The syringe that raises a model excavator's boom pushes down against its tower. This part ties the plunger's end to the tower and lets it rock.

- Datum: the back of the plunger's thumb disc, on its axis; x points away from the piston.
- The disc is 14 mm across and 1.4 mm thick. The plunger's stem is a cross of two ribs, 10.8 mm wide and 1 mm thick. With the plunger right in, the flange of the syringe's barrel reaches x = -12.5 mm.
- This part lies against one face of the flat rib. A loose counter-plate lies on the other, drawn up by an M3 screw at x = 5 mm. The rib stops at the disc, so two 0.5 mm washers on the screw fill the gap between the plates.
- The tower's cheeks are 3 mm thick with inner faces 31.5 mm apart. Each has a 6.3 mm round hole on the rocking axis, at x = -4 mm and 2 mm from the plunger's axis, on this part's side.
- Load: up to 50 N along the plunger, and 11 N back.
- Indoor use, 3,000 a year.

A separate pivot pin would be one more thing to buy, so the plate carries its own trunnions. It is laser-cut from 3 mm MDF. Each trunnion is 5.2 mm wide, which makes 6 mm across the corners and turns in the 6.3 mm hole.

At 50 N each trunnion takes 25 N, about 1.7 mm out from its root. 25 × 1.7 / (3 × 5.2² / 6) gives 3.1 MPa. The middle of the plate is weaker: ahead of the disc it is 8.9 mm deep, with the screw hole in it, and 25 N × 13.7 mm makes about 9 MPa there. MDF bears both.

The body is 31 mm wide, 0.25 mm clear of each cheek. A 14.2 x 1.6 mm cross slot takes the thumb disc and carries push and pull. A 1.2 mm slot from the rear edge lets the upright rib in, so the plate drops onto the plunger from the side. The screw hole is 3.2 mm.

CAD program (FreeCAD, mm):

```python
"""Foot plate. z = 0 is its face on the flat rib, 0.5 mm from the plunger's axis."""

import FreeCAD as App
import Part
from FreeCAD import Vector

T = 3
FIT = 0.2  # slot over tab
LEAD_IN = 0.5  # on the corners of every tab and trunnion
PLAY = 0.25  # beside each link
PIVOT_D = 3.2
RIB_T = 1
THUMB_D = 14
THUMB_T = 1.4
STICK_IN = 18.5
BOOM_IN = STICK_IN + 2 * (T + PLAY)
TOWER_IN = BOOM_IN + 2 * (T + PLAY)
FOOT_TAB = 5.2
CLAMP_BACK = 8
CLAMP_BOLT = 5
CLAMP_END = 9
FOOT_BACK = 12
TAIL_BACK = 19.2  # makes the rib's slot long enough to run out past the rear edge
FOOT_REACH = -4


def upright_edges(shape):
    """The edges through the plate's thickness."""
    return [e for e in shape.Edges if e.BoundBox.ZLength > T / 2]


def tabs(width, span=2 * T):
    """A bar along y whose ends are tabs or trunnions, with their lead-in; on an edge at y = 0, it is one tab."""
    bar = Part.makeBox(width, span, T, Vector(-width / 2, -span / 2, 0))
    return bar.makeChamfer(LEAD_IN, upright_edges(bar))


def thumb_slot():
    """Takes a plunger's thumb disc, whose back is at x = 0, and its upright rib."""
    disc = Part.makeBox(
        THUMB_T + FIT, THUMB_D + FIT, T, Vector(-THUMB_T - FIT / 2, -(THUMB_D + FIT) / 2, 0)
    )
    rib = Part.makeBox(TAIL_BACK + 1, RIB_T + FIT, T, Vector(-TAIL_BACK - 1, -(RIB_T + FIT) / 2, 0))
    return disc.fuse(rib).removeSplitter()


def plunger_plate(width, back=CLAMP_BACK, tab=0, reach=0):
    """One jaw of a plunger clamp, with trunnions at `reach` if `tab` is given."""
    plate = Part.makeBox(back + CLAMP_END, width, T, Vector(-back, -width / 2, 0))
    plate = plate.makeFillet(1, upright_edges(plate))
    if tab:
        trunnions = tabs(tab, width + 2 * (PLAY + T) - FIT).translated(Vector(reach, 0, 0))
        plate = plate.fuse(trunnions).removeSplitter()
    plate = plate.cut(thumb_slot())
    return plate.cut(Part.makeCylinder(PIVOT_D / 2, T, Vector(CLAMP_BOLT, 0, 0)))


result = plunger_plate(TOWER_IN - 2 * PLAY, FOOT_BACK, FOOT_TAB, FOOT_REACH)
Part.show(result)
```
